Two AA cells lie in a pocket in the back of a console, and the user changes them a few times in the machine's life. The pocket's mouth is 36 × 62 mm with 2 mm corners, in a flat face. The cells lie 1.5 mm below that face and mustn't jump out of their contacts when the machine is moved. Two 2.9 mm tapping screws, 78 mm apart on the pocket's long centre line, go into the face. The part closes this pocket; 20,000 a year.

Two screws are already there, so hinges and snap hooks would only add tooling and something to break. A flat ABS moulding is enough: 44 × 90 mm and 2 mm thick, with 6 mm corners and tapered edges. It overlaps the mouth by 4 mm along the sides and covers both screws, whose 3.3 mm holes lie 6 mm from its ends.

On the inside a 1 mm step drops into the mouth with 0.4 mm of play all round. It places the door before the screws go in. It also leaves only 0.5 mm above the cells, so they can't lift out of their contacts. The door is the same both ways round, so the user can't fit it wrongly.

CAD program (CadQuery, mm):

```python
"""Battery door."""

import cadquery as cq

BAY = (36, 62, 17)
DOOR = (44, 90, 2)
DOOR_SCREWS = ((0, -39), (0, 39))


def oblong(length, width, r):
    return cq.Sketch().rect(length, width).vertices().fillet(r)


door = cq.Workplane("XY").placeSketch(oblong(DOOR[0], DOOR[1], 6)).extrude(DOOR[2], taper=3)
plug = cq.Workplane("XY").placeSketch(oblong(BAY[0] - 0.8, BAY[1] - 0.8, 2)).extrude(-1, taper=1)

result = (
    door.union(plug)
    .faces(">Z")
    .workplane(origin=(0, 0, 0))
    .pushPoints(DOOR_SCREWS)
    .hole(3.3)
)
```
